In the turret of a robot arm two wiring harnesses meet at nine plug pairs, and I need something to hold them. Four are six-way housings that snap into windows of 14.2 × 10 mm. Five are eight-way housings for windows of 13.3 × 7.3 mm.

The place is a flat vertical lip, 14 mm high, beside a motor; below it the wall falls back. Two M4 threads, 9.5 mm deep, lie 19 mm apart on a level line, 7 mm under the lip's top edge. The motor's own sockets stand 48 mm from the lip.

The outgoing bundle must also be tied about 120 mm below the top edge, so that no pull reaches the plugs. The harness weighs under 1 kg, but the turret swings at 164°/s. The space is closed and dry. Make 400 a year.

The plugs need a panel that stands out from the wall, and the bundle needs an anchor well below it. One L-shaped bracket of 2 mm DC01 does both. It is laser cut with all its windows, bent once, deburred and zinc plated.

The panel is 84 mm high and stands 44 mm off the wall, 4 mm short of the motor's sockets. The windows form two columns, the large ones outside and the small ones next to the bend, in rows 15 mm apart. That leaves 5 mm of metal between the large windows in a column and about 3 mm between the columns.

The foot is 40 mm wide. Its two 4.5 mm holes lie 7 mm from the top, over the lip's threads. A strip 12 mm wide continues the foot down to 128 mm, and the bundle is tied near its end. The strip hangs free below the lip. The light harness pulls mainly along it, so it has no screw of its own. On plain edges, though, a pull down the bundle can slide the tie over the last 8 mm and off the end, and then it reaches the plugs. So each edge of the strip has a notch 2 mm deep and 6 mm long, centred 120 mm below the top, which the laser cuts with the windows. The tie lies in the two notches, where the strip is 8 mm wide, and the full width below them holds it.

The model, in build123d:

```python
"""Plug bracket. The base's halves of the plug pairs snap into its panel, and the arm's bundle is tied to its foot.
y points up, with the top edge at y = 0; z points out from the wall, on which the foot lies at z = 0"""

import math
from collections import namedtuple
from build123d import *

X, Y, Z = Vector(1, 0, 0), Vector(0, 1, 0), Vector(0, 0, 1)
CLEARANCE = {3: 3.4, 4: 4.5, 5: 5.5, 6: 6.6, 8: 9, 10: 11}
PLUG_PANEL = (44, 84)
PLUG_PANEL_T = 2
PLUG_PANEL_FOOT, PLUG_PANEL_SCREWS = (40, 128), [(14, 7), (33, 7)]  # wide, high; from its bend and its top
PLUG_COLUMNS, PLUG_ROW_PITCH = {"power": 33, "data": 16}, 15
PLUG_CUTS = {"power": (14.2, 10), "data": (13.3, 7.3)}  # for Mini-Fit 2 x 3 and Micro-Fit 2 x 4 panel housings
TIE_W = 12
TIE_NOTCH = (2, -123, -117)  # in each edge of the strip: its depth, and its ends in y
TIE_T = 3
TIE_TIP = 22
Holes = namedtuple("Holes", "name spots out d depth thread thread_depth through reamed sunk pitch tip", defaults=(0, 0, False, False, None, 0, 140))


def on(at, out):
    """The plane through a point whose normal is out."""
    across = Y if abs(out.X) > 0.8 else X
    return Plane(origin=at, x_dir=across - out * across.dot(out), z_dir=out)


def place(at, out, turn=0):
    return on(at, out).location * Rot(0, 0, turn)


def drilled(name, spots, out, d, depth, through=True, reamed=False, sunk=None):
    return Holes(name, [Vector(s) for s in spots], out, d, depth, 0, 0, through, reamed, sunk)


def revolved(points):
    """A solid of revolution about z through (radius, z)."""
    with BuildPart() as part:
        with BuildSketch(Plane.XZ):
            with BuildLine():
                Polyline(*points, close=True)
            make_face()
        revolve(axis=Axis.Z)
    return part.part


def hole_shape(h):
    r = h.d / 2
    if h.thread and h.through:
        return revolved([(0, 1), (h.thread / 2, 1), (h.thread / 2, -h.depth), (0, -h.depth)])
    mouth = (h.thread, h.thread_depth) if h.thread else h.sunk
    top = [(mouth[0] / 2, 1), (mouth[0] / 2, -mouth[1]), (r, -mouth[1])] if mouth else [(r, 1)]
    point = 0 if h.through else r / math.tan(math.radians(h.tip / 2))
    return revolved([(0, 1), *top, (r, -h.depth), (0, -h.depth - point)])


def drill(groups):
    tools = [place(spot, holes.out) * shape for holes, shape in zip(groups, map(hole_shape, groups)) for spot in holes.spots]
    if tools:
        add(tools, mode=Mode.SUBTRACT)


def block(xs, ys, zs, radius=0):
    with BuildPart() as part:
        with Locations((min(xs), min(ys), min(zs))):
            Box(*(abs(b - a) for a, b in (xs, ys, zs)), align=Align.MIN)
        if radius:
            fillet(part.edges(), radius)
    return part.part


def shape_of(points):
    """A plain polygon as a sketch that faces +z."""
    area = sum(a[0] * b[1] - a[1] * b[0] for a, b in zip(points, [*points[1:], points[0]]))
    with BuildSketch() as sketch:
        Polygon(*(points if area > 0 else points[::-1]), align=None)
    return sketch.sketch


def beside(points, gap):
    """A line of straight legs, moved to its left."""
    points = [Vector(p) for p in points]
    lefts = [Z.cross(b - a).normalized() for a, b in zip(points, points[1:])]
    return [tuple(p + (a + b) * (gap / (1 + a.dot(b))))[:2] for p, a, b in zip(points, [lefts[0], *lefts], [*lefts, lefts[-1]])]


def bent_section(points, thickness):
    """A sheet on the left of a line of straight legs, bent with an inner radius of one thickness."""
    upper = beside(points, thickness)
    with BuildSketch() as section:
        add(shape_of([*points, *upper[::-1]]))
        for a, b, c, over_b in zip(points, points[1:], points[2:], upper[1:]):
            bends_up = (Vector(b) - Vector(a)).cross(Vector(c) - Vector(b)).Z > 0
            for corner, radius in zip((over_b, b) if bends_up else (b, over_b), (thickness, 2 * thickness)):
                fillet(section.vertices().sort_by_distance(corner)[0], radius)
    return section.sketch


def bracket_line(foot, height, lean=0):
    """The outer side, from the leg's tip to the foot's."""
    return [(-lean, height), *([(-lean, height - TIE_TIP)] if lean else []), (0, 0), (foot, 0)]


def bracket(line, wide, screws, thickness=TIE_T):
    with BuildPart() as part:
        with BuildSketch(Plane.XZ):
            add(bent_section(line, thickness))
        extrude(amount=wide / 2, both=True)
        drill([drilled("screws", [(*spot, thickness) for spot in screws], Z, CLEARANCE[4], thickness)])
    return part.part


PANEL_PLUGS = {name: (kind, -PLUG_ROW_PITCH * (row + 0.7), PLUG_COLUMNS[kind])
               for name, kind, row in [*((f"{kind}{n}", kind, 6 - n) for kind in PLUG_COLUMNS for n in range(3, 7)), ("tool", "data", 4)]}

(wide, high), (foot, foot_high) = PLUG_PANEL, PLUG_PANEL_FOOT
with BuildPart() as part:
    add(Pos(0, -high / 2) * bracket(bracket_line(foot, wide), high, [(x, high / 2 - drop) for x, drop in PLUG_PANEL_SCREWS], PLUG_PANEL_T))
    add(block((foot - TIE_W, foot), (-foot_high, -high), (0, PLUG_PANEL_T)))
    add([block((x - TIE_NOTCH[0], x + TIE_NOTCH[0]), TIE_NOTCH[1:], (-1, PLUG_PANEL_T + 1)) for x in (foot - TIE_W, foot)], mode=Mode.SUBTRACT)  # they keep the tie on the strip
    with BuildSketch(Plane.YZ):
        for kind, y, z in PANEL_PLUGS.values():
            with Locations((y, z)):
                Rectangle(*PLUG_CUTS[kind], rotation=90)
    extrude(amount=PLUG_PANEL_T, mode=Mode.SUBTRACT)

result = part.part
```
